Seals the joint between a vacuum pump's intake manifold and the filter housing below it.

Datum: middle of the manifold's foot, x across, y along.
- Foot: 54 × 259 mm, milled, and open beneath: only its walls, about 5 mm wide, and pads at the screws press on the sheet. The largest pad, with its wall, is 16 × 54 mm. The housing's milled face ends at x = 28.
- Air slot in the housing: 26 × 54 mm with 9 mm corners, centred at (−7, −2.5).
- Metal collars round the screws, 8.5 mm across and 1.6 mm high, stop the joint. They stand at x = 20, y = ±39 and ±117, and at (−16.5, −59) and (−16.5, 78).
- The M5 screws must be able to close the joint onto all six collars.
- Up to 80 kPa of vacuum; dry workshop air, warm from the pump.
- One per pump, 2,000 pumps a year.

The collars set the closed gap at 1.6 mm, so the thickness decides the squeeze. A 2 mm sheet is pressed by 20%, enough to seal milled faces. I choose soft EPDM, 40 Shore A, so that M5 screws can close it; it stands warm, dry air well. The open foot matters as much: the rubber bulges out beside its narrow walls, where under a full face it would have nowhere to go. The hardest spot is the 16 × 54 mm pad. Its shape factor is 864 / (2 × 140) ≈ 3.1, so rubber of about 1.5 MPa acts there like 1.5 × (1 + 1.7 × 3.1²) ≈ 26 MPa, and 20% takes about 5.2 MPa, or 4.5 kN. The walls and the other pads take roughly 5 kN more. Six M5 screws of class 8.8, at about 5.5 kN each, give 33 kN. But the nearest screw stands at the end of that pad and the others help only through the stiff casting, so the gap there should be measured on the first pump.

The shape is flat, so a steel-rule die cuts it in one stroke, and that die wants webs of about 3 mm or more. The outline is 54 × 258 mm, moved 0.5 mm toward the housing's edge, which leaves 3.1 mm outside the row of four holes.

The holes are 8.8 mm, 0.3 mm over the collars, so the sheet drops on easily and the collars hold it in place while the manifold is lowered. The slot matches the housing's.

The model, in FreeCAD:

```python
"""Manifold gasket."""

import FreeCAD as App
import Part
from FreeCAD import Vector

HEAD = {5: 8.5, 6: 10, 8: 13, 12: 18}
GASKET = 2  # thickness of the EPDM sheet before it is squeezed
COLLAR_PLAY = 0.3
STEP = 5
BODY_L, SEAM_X = 264, -101  # the pump's covers, and the seam between filter housing and hood
PORT_Y = BODY_L / 2
TRANSFER_Z, TRANSFER = 35, (54, 26)  # slot from the manifold
MANIFOLD_AT = (-129, (BODY_L + STEP) / 2)
MANIFOLD_W = 54
MANIFOLD_L = BODY_L - STEP
MANIFOLD_SCREWS = [(20, (i - 1.5) * 78) for i in range(4)]
UNDER_SCREWS = [(-16.5, y) for y in (-59, 78)]


def rounded_plate(width, length, radius, at):
    corner = Vector(at[0] - width / 2, at[1] - length / 2, 0)
    plate = Part.makeBox(width, length, GASKET, corner)
    upright = [e for e in plate.Edges if e.BoundBox.ZLength > GASKET / 2]
    return plate.makeFillet(radius, upright)


def gasket(size, at, opening, holes):
    sheet = rounded_plate(size[0] - 1, size[1] - 1, 3, at)
    cutters = [opening]
    for places, d in holes:
        for x, y in places:
            cutters.append(Part.makeCylinder(d / 2, GASKET, Vector(x, y, 0)))
    return sheet.cut(cutters)


slot = rounded_plate(TRANSFER[1], TRANSFER[0], 9, (SEAM_X - TRANSFER_Z - MANIFOLD_AT[0], PORT_Y - MANIFOLD_AT[1]))

result = gasket((MANIFOLD_W + 1, MANIFOLD_L), (0.5, 0), slot, [(MANIFOLD_SCREWS + UNDER_SCREWS, HEAD[5] + COLLAR_PLAY)])
Part.show(result)
```
